- Covers the left hip drive of a worn lifting frame, with its wiring, and carries the power button. 200 a year.
- Datum: drive axis and output face; x up the strut, z outward, angles from the strut, forward positive.
- Drive: radius 49 at its ribs, board and screw heads up to z 48. M3 threads at 120 and 240°, z 22.
- Wires bulge to radius 59 near 35°, and looms come up through a window at x 59.
- The frame behind leaves upward: 51 mm wide, outer face at z 9. A plate closes it on the wearer's side, at z -10.5.
- A lever on the wearer's side of z 2.5 swings through the front and the bottom, from 74 to 229° at its middle, with a knuckle 40 mm wide at its end; it must never touch the cover.
- Button: 16 mm thread, 33 mm deep with its tabs, nut 18 across flats. It belongs at the back, away from the load.
- Sweat, splashes, knocks against racks.

At 200 a year, and with no twin on the other hip because of the button, this cover is sintered in PA12 and dyed black. That also frees me from a mould's parting lines.

The drive is round, but wires and looms need room beside it, so the cover is a circle of 52.5 mm radius merged with a lobe of 40 mm centred at x 52. The side wall is about 2.5 mm thick and the crown 2. Behind the sunk panel at the front, only 1.2 to 1.7 mm of the side wall is left, least at the skirt's rim. Inside, the crown is at z 49.5, which clears the board's screws by 1.5.

Where the lever swings, the rim stops at z 3. Elsewhere a skirt runs on down and closes the top and the back.

Two flats inside the wall land on the drive's ribs, so that the M3 screws clamp 1.5 mm of plastic against metal and don't bend the shell. Sintering needs no draft, so both flats are upright, at radius 49. With a moulding's 1° of lean they would touch only at z 37.7: at the screws they would stand 0.27 mm off the ribs, only 1.2 mm of plastic would be left, and the screws would pull the wall in. The button sits on the back of the lobe, on a flat of its own with a 3 mm wall, in a recess of 19 mm. This flat is upright too, 35.8 mm from the lobe's centre, which gives 3 mm all over. If it leaned 1°, the wall would be 3 mm at z 31 but only 2.7 at z 13, and the nut would bear on its upper edge alone.

The model, in build123d:

```python
"""Hip cover left."""

import math
from build123d import *

RAKE = 24  # the struts lean back
CLEAR = {2: 2.2, 2.5: 2.7, 3: 3.4, 4: 4.5, 5: 5.5, 6: 6.6}
DRAFT, SHUT_OFF = 1, 3  # lean of the walls, and of the edges of their notches, in degrees
SEAM = 0.3  # between a cover and its neighbours
RIB_D = 98
COVER_SCREW_Z, COVER_SCREW_ANGLES = 22, (120, 180, 240)
FRAME_IN = -10.5
FRAME_OUT = 9
SIDE_HALF = 28
WALL, SEAT_T, RECESS_D, SCOOP = 1.8, 1.5, 7, 14  # covers, and the seats of their screws
HIP_RIM_Z, HIP_SKIRT = 3, (42, -108)  # a skirt closes the top and the back, where the lever doesn't swing, as far round as these angles
HIP_COVER = [(36, 52.5, 52, 40), (42, 50.5, 45, 37), (47.5, 43.5, 35, 32), (51.5, 34, 25, 26)]  # z, radius, and the lobe's place and radius
HIP_ROOM = [(36, 50, 52, 37.5), (41, 48.8, 45.5, 35.3), (46, 42.4, 35.5, 30.6), (49.5, 33.5, 25, 25)]
HIP_PANEL = (28, 19, 1.2)  # sunk panel at the front: lower edge above the axis, outer edge, depth
HIP_DIMPLE = (147, 25, 4, 0.6)  # low on the front: angle, z, across, depth
BUTTON_ANGLE, BUTTON_Z, BUTTON_D = -68, 22, 16  # the power button, on the back of the left lobe
BUTTON_SEAT_R, BUTTON_SEAT_D, BUTTON_WALL = 38.8, 19, 3
LEAD_NOTCH = (10, 5.5)


def cos(angle):
    return math.cos(math.radians(angle))


def sin(angle):
    return math.sin(math.radians(angle))


def polar(radius, angle):
    return radius * cos(angle), radius * sin(angle)


def heading(a, b):
    """Direction of the tangent from one circle (x, y, r) to the next; r is positive where the line turns left."""
    return math.degrees(math.atan2(b[1] - a[1], b[0] - a[0]) - math.asin((b[2] - a[2]) / math.dist(a[:2], b[:2])))


def course(circles, closed=True):
    """The lines and arcs of a belt laid round circles."""
    def touch(c, angle):
        return Vector(c[0] + c[2] * sin(angle), c[1] - c[2] * cos(angle))

    pairs = list(zip(circles, [*circles[1:], circles[0]] if closed else circles[1:]))
    ways, edges = [heading(*pair) for pair in pairs], []
    for k, (a, b) in enumerate(pairs):
        edges.append(Edge.make_line(touch(a, ways[k]), touch(b, ways[k])))
        if b[2] and (closed or k < len(pairs) - 1):
            turn = (ways[(k + 1) % len(pairs)] - ways[k]) % 360 - (360 if b[2] < 0 else 0)
            edges.append(Edge.make_three_point_arc(*(touch(b, ways[k] + turn * share) for share in (0, 0.5, 1))))
    return edges


def outline(circles):
    face = Face(Wire(course(circles)))
    return face if face.normal_at().Z > 0 else -face


def rounded(corners):
    """A polygon whose corners (x, y, r) have their own radii."""
    circles = []
    for before, (x, y, r), after in zip([corners[-1], *corners], corners, [*corners[1:], corners[0]]):
        a, b = (Vector(p[0] - x, p[1] - y).normalized() for p in (before, after))
        centre = Vector(x, y) + (a + b) * (r / a.cross(b).length if r else 0)
        circles.append((centre.X, centre.Y, r if b.cross(a).Z > 0 else -r))
    return outline(circles)


def both_halves(corners):
    return [*corners, *[(-x, y, r) for x, y, r in reversed(corners)]]


def both_sides(corners):
    return [*corners, *[(x, -y, r) for x, y, r in reversed(corners)]]


def lean(height, angle=DRAFT):
    """What a wall of this height leans."""
    return height * math.tan(math.radians(angle))


def notch(face, height, way=(0, 0, 1)):
    """A prism that has this face's size at its far end, and widens toward its mouth."""
    mouth = face.outer_wire().offset_2d(lean(height, SHUT_OFF), Kind.INTERSECTION)
    return Solid.make_loft([mouth, face.moved(Location(Vector(way) * height)).outer_wire()], ruled=True)


def at_level(z, down=False):
    """A work plane square to z; holes go into it against its normal."""
    return Plane((0, 0, z), x_dir=(1, 0, 0), z_dir=(0, 0, -1 if down else 1))


def radial(radius, angle, z, centre=(0, 0)):
    """A work plane on the side of a round piece, facing outward."""
    return Plane(Vector(*centre, z) + Vector(polar(radius, angle)), x_dir=(0, 0, 1), z_dir=(cos(angle), sin(angle), 0))


def crown(rows, rim):
    """A cover's body, or the room in it: rows of z and circles, and a drafted wall down to the rim."""
    (z, circles), faces = rows[0], [at_level(z) * outline(circles) for z, circles in rows]
    with BuildPart() as body:
        loft(faces)
        loft([at_level(rim) * outline([(x, y, r + lean(z - rim)) for x, y, r in circles]), faces[0]], ruled=True)
    return body.part


def hip_crown(rows, rim):
    return crown([(z, [(0, 0, radius), (lobe_x, 0, lobe_r)]) for z, radius, lobe_x, lobe_r in rows], rim)


def rib(plane, width, below):
    """An upright flat behind a cover's wall, from below the plane's origin up into the crown; it lies in the plane."""
    with BuildPart() as flat:
        loft([Plane(plane.origin + Vector(0, 0, z), plane.y_dir, (0, 0, 1)) * rounded(both_halves([(width / 2 + lean(z), 0, 0), (width / 2 + lean(z), 8, 0)])) for z in (-below, 35)], ruled=True)
    return flat.part


def recess(plane, d, seat, seat_d, scoop=(0, 0)):
    """A hole through a cover's wall, with a recess that begins seat outside the plane; a scoop draws the recess out into an oval."""
    with BuildPart() as cut:
        with BuildSketch(plane.offset(-0.3)):
            Circle(d / 2)
        extrude(amount=seat + 0.4)
        extrude(plane.offset(seat) * (outline([(0, 0, seat_d / 2), (*scoop, seat_d / 2)]) if any(scoop) else Face(Wire.make_circle(seat_d / 2))), 40)
    return cut.part


def screw_recess(angle, scoop=(0, 0)):
    return recess(radial(RIB_D / 2, angle, COVER_SCREW_Z), CLEAR[3], SEAT_T, RECESS_D, scoop)


def screw_rib(angle, scoop=0):
    plane = radial(RIB_D / 2, angle, COVER_SCREW_Z)
    return rib(plane.shift_origin(plane.origin + plane.y_dir * scoop / 2), RECESS_D + 4 + scoop, 6)


def button_place(depth=0):
    return radial(BUTTON_SEAT_R - depth, BUTTON_ANGLE, BUTTON_Z, (HIP_COVER[0][2], 0))


def hip_cover_notches():
    """Open toward the rim: where the lever swings, where the frame passes, and the sunk panel."""
    (_, radius, lobe_x, lobe_r), (panel_from, panel_z, panel_depth) = HIP_COVER[0], HIP_PANEL
    swing = at_level(FRAME_IN) * rounded([(0, 0, 0), *[(*polar(220, angle), 0) for angle in (HIP_SKIRT[0], 125, 190, HIP_SKIRT[1])]])
    frame = at_level(FRAME_IN) * rounded(both_sides([(lobe_x, -SIDE_HALF + WALL, 0), (220, -SIDE_HALF + WALL, 0)]))
    panel = at_level(FRAME_IN) * (Rot(0, 0, RAKE) * rounded([(panel_from, 0, 0), (150, 0, 0), (150, 150, 0), (panel_from, 150, 0)]))
    floor = Solid.extrude(at_level(FRAME_IN - 1) * outline([(0, 0, radius - panel_depth + 0.7), (lobe_x, 0, lobe_r - panel_depth + 0.7)]), (0, 0, panel_z + 2 - FRAME_IN))
    return [notch(swing, HIP_RIM_Z - FRAME_IN), notch(frame, FRAME_OUT + SEAM - FRAME_IN), notch(panel, panel_z - FRAME_IN) - floor]


def hollowed(body, *cuts):
    """A body less its room, the notches in its rim, and its holes."""
    with BuildPart() as shell:
        add(body)
        for cut in cuts:
            add(cut, mode=Mode.SUBTRACT)
    return shell.part


button = True

dimple_angle, dimple_z, dimple_d, dimple_depth = HIP_DIMPLE
ribs = [screw_rib(COVER_SCREW_ANGLES[0], SCOOP), screw_rib(COVER_SCREW_ANGLES[2])]
holes = [screw_recess(COVER_SCREW_ANGLES[0], (0, SCOOP)), screw_recess(COVER_SCREW_ANGLES[2]),
         Solid.make_cylinder(dimple_d / 2, 3, radial(HIP_COVER[0][1] - dimple_depth, dimple_angle, dimple_z))]
if button:
    ribs.append(rib(button_place(BUTTON_WALL), 28, 12))
    holes.append(recess(button_place(BUTTON_WALL), BUTTON_D + 0.2, BUTTON_WALL, BUTTON_SEAT_D))
else:
    holes.append(notch(at_level(FRAME_OUT) * Pos(sum(HIP_COVER[0][2:]), 0) * Face.make_rect(10, LEAD_NOTCH[0]), LEAD_NOTCH[1]))

result = hollowed(hip_crown(HIP_COVER, FRAME_IN + SEAM), hip_crown(HIP_ROOM, FRAME_IN).cut(*ribs), *hip_cover_notches(), *holes)
```
